In each of two rotor drives, this part holds an electric motor beside a fixed sleeve on the mast, 80 a year. Heights are from the motor's mounting face, positions from the sleeve's axis. The sleeve's seat is 14.97 mm in diameter and 5 mm long up to a 16.8 mm shoulder, with a 2.6 mm hole at height 2.5, 120 degrees from the motor. The plate is bonded to the seat with retaining compound. An M2.5 x 6 screw in that hole runs on into the mast's wall, and its tip must stop 5.2 mm from the axis, short of the leads in the mast's 10 mm bore. The motor is 27.8 mm across, with its axis 24.5 mm out; it has M3 threads 9.5 mm from its axis, in and out, and 8 mm to each side, and carries a pinion under 9 mm across. Screw heads under the driven gear sweep past at height 6, between radii 13.6 and 17.4. The peak tooth force is 26 N. One of the two drives also hangs a light motor guard from points 18.2 mm to each side of the motor's axis.

Gear mesh depends on the distance between sleeve and motor, so the 15 mm seat and the motor's holes are milled in one set-up. The 3.2 mm holes still let the motor shift 0.1 mm each way, so its screws are tightened with the gear on, once the mesh is set to run freely. A 2 mm key reaches the innermost one through 2.8 mm holes in the gear and its hub, turned to stand over it. The material is 6061-T6 plate, which also carries heat away from the motor.

The plate is 5 mm thick round the sleeve, to fill its seat. Beyond 11 mm it steps down to 3 mm. The innermost motor screw lies 15 mm from the axis, right under the gear's screw heads. A 1.65 mm button head on 3 mm stands at 4.65 and clears them by 1.35 mm; on 5 mm it would strike.

A 9 mm hole passes the pinion. A flat and a cross hole take an M2.5 screw through the sleeve's hole. Two small ears carry the guard's screws. Both drives use the same plate, so the ears stay empty on one.

CAD program (build123d, mm):

```python
"""Motor plate."""

import math
from build123d import *

LEAD_IN = 0.3
M3_CLEAR = 3.2
CLEAR_D = 2.4
PIN_D = 2.5
PIN_TIP_R = 5.2
MODULE = 0.5
PINION_TEETH = 14
GEAR_TEETH = 84
CENTRES = MODULE * (PINION_TEETH + GEAR_TEETH) / 2
MOTOR_CROSS = (19, 16)
MOTOR_HOLES = [place for side in (-1, 1) for place in ((side * MOTOR_CROSS[0] / 2, 0), (0, side * MOTOR_CROSS[1] / 2))]
PLATE_T, PLATE_BOSS_T, PLATE_BOSS_R, PLATE_END_R, PLATE_STEP_X, PINION_CLEAR_D = 3, 5, 12, 14, 11, 9
PLATE_PIN_Z, PLATE_PIN_L, PLATE_PIN_BEARING = PLATE_BOSS_T / 2, 6, 120  # the pin screw's height, its length, and its angle from the motor
EAR_Y = 18.2
EAR_R = 3.2
EAR_FILLET = 3.5
BEARING_BORE = 15
FOOTED = (Align.CENTER, Align.CENTER, Align.MIN)
X = Vector(1, 0, 0)
Z = Vector(0, 0, 1)


def way(bearing):
    return X.rotate(Axis.Z, bearing)


def peg(at, along, d, length, mode=Mode.ADD):
    with Locations(Plane(at, z_dir=along)):
        Cylinder(d / 2, length, align=FOOTED, mode=mode)


def bore(at, along, d, depth):
    peg(at, along, d, depth, Mode.SUBTRACT)


def mouth(at, along, d, size=LEAD_IN):
    """The lead-in chamfer of a hole that starts at this place."""
    with Locations(Plane(at, z_dir=along)):
        Cone(d / 2 + size, d / 2, size, align=FOOTED, mode=Mode.SUBTRACT)


def block(x, y, z, mode=Mode.ADD):
    """A box between two values on each axis."""
    with Locations((min(x), min(y), min(z))):
        Box(abs(x[1] - x[0]), abs(y[1] - y[0]), abs(z[1] - z[0]), align=Align.MIN, mode=mode)


def both(size):
    return (-size / 2, size / 2)


PLATE_PIN_R = PIN_TIP_R + PLATE_PIN_L
EARS = [Vector(CENTRES, -EAR_Y), Vector(CENTRES, EAR_Y)]


def plate_outline():
    lean = math.asin((PLATE_END_R - PLATE_BOSS_R) / CENTRES)
    boss, end = (Vector(-math.sin(lean), math.cos(lean)) * r for r in (PLATE_BOSS_R, PLATE_END_R))
    with BuildSketch() as sketch:
        with BuildLine():
            ThreePointArc(boss, (-PLATE_BOSS_R, 0), (boss.X, -boss.Y))
            ThreePointArc((CENTRES + end.X, end.Y), (CENTRES + PLATE_END_R, 0), (CENTRES + end.X, -end.Y))
            for side in (-1, 1):
                Line((boss.X, side * boss.Y), (CENTRES + end.X, side * end.Y))
        make_face()
        with Locations((CENTRES, 0)):
            SlotCenterToCenter(2 * EAR_Y, 2 * EAR_R, rotation=90)
        fillet(sketch.vertices().filter_by(lambda v: abs(abs(v.X - CENTRES) - EAR_R) < 0.01 and abs(v.Y) < PLATE_END_R), EAR_FILLET)
        with PolarLocations(PLATE_PIN_R, 1, PLATE_PIN_BEARING):
            Rectangle(PLATE_BOSS_R, PLATE_BOSS_R, align=(Align.MIN, Align.CENTER), mode=Mode.SUBTRACT)  # seat of the pin screw
    return sketch.sketch


with BuildPart() as part:
    extrude(plate_outline(), amount=PLATE_BOSS_T)
    block((PLATE_STEP_X, 2 * CENTRES), both(2 * CENTRES), (PLATE_T, PLATE_BOSS_T), Mode.SUBTRACT)
    Hole(BEARING_BORE / 2)
    mouth(Z * PLATE_BOSS_T, -Z, BEARING_BORE)
    with Locations((CENTRES, 0)):
        Hole(PINION_CLEAR_D / 2)
        with Locations(*MOTOR_HOLES):
            Hole(M3_CLEAR / 2)
    with Locations(*EARS):
        Hole(CLEAR_D / 2)
    bore(Z * PLATE_PIN_Z, way(PLATE_PIN_BEARING), PIN_D, PLATE_BOSS_R + 1)

result = part.part
```
